The upright column of a rolling instrument cart needs a foot that joins it to the cart's iron base and never has to come off the column. The column is a steel tube, 90 mm outside with a 2.5 mm wall, and stands square on a flat machined pad of 162 mm diameter. Concentric with the tube, the pad has six M10 threads on a 130 mm circle, the first 30° from the cart's long axis. An arm on top brings up to 200 N m of bending into the joint, from any direction. The foot stands indoors, inside a sheet-metal box, and 50 are needed a year.

The joint to the tube is permanent and both sides are steel, so I weld it and choose S235. A turned ring gives a flat underside and a socket in line with it.

The ring is 160 mm across, just inside the pad, and 10 mm thick. A socket 90.4 mm wide and 5 mm deep centres the tube before welding, and the tube stands on the 5 mm ledge below. The bore through the ledge is 76 mm, so the whole tube wall is carried.

Six 11 mm holes take the M10 bolts. A 20 mm washer on the 130 mm circle ends 10 mm from the tube, which leaves room for the weld. The tube at the weld has a section modulus of 14,600 mm³, so 200 N m gives 14 MPa. The part is coated after welding.

CAD program (CadQuery, mm):

```python
"""Pillar flange."""

import cadquery as cq

EDGE = 0.5
LEAD_IN = 1
CLEAR = {2.5: 2.9, 3: 3.4, 4: 4.5, 5: 5.5, 6: 6.6, 8: 9, 10: 11}
PILLAR_D = 90
PILLAR_FLANGE_D, PILLAR_FLANGE_T, PILLAR_PCD, PILLAR_SOCKET = 160, 10, 130, 5

seat = PILLAR_D + 0.4

flange = (
    cq.Workplane("XY")
    .circle(PILLAR_FLANGE_D / 2)
    .extrude(PILLAR_FLANGE_T)
    .faces(">Z")
    .workplane()
    .cboreHole(76, seat, PILLAR_SOCKET)
)

flange = flange.faces("<Z").edges().chamfer(EDGE)
flange = flange.faces(">Z").edges(cq.selectors.RadiusNthSelector(-1)).chamfer(LEAD_IN)
flange = flange.faces(">Z").edges(cq.selectors.RadiusNthSelector(0)).chamfer(EDGE)

flange = (
    flange.faces(">Z")
    .workplane(origin=(0, 0, PILLAR_FLANGE_T))
    .polarArray(PILLAR_PCD / 2, 30, 360, 6)
    .hole(CLEAR[10])
)

result = flange
```
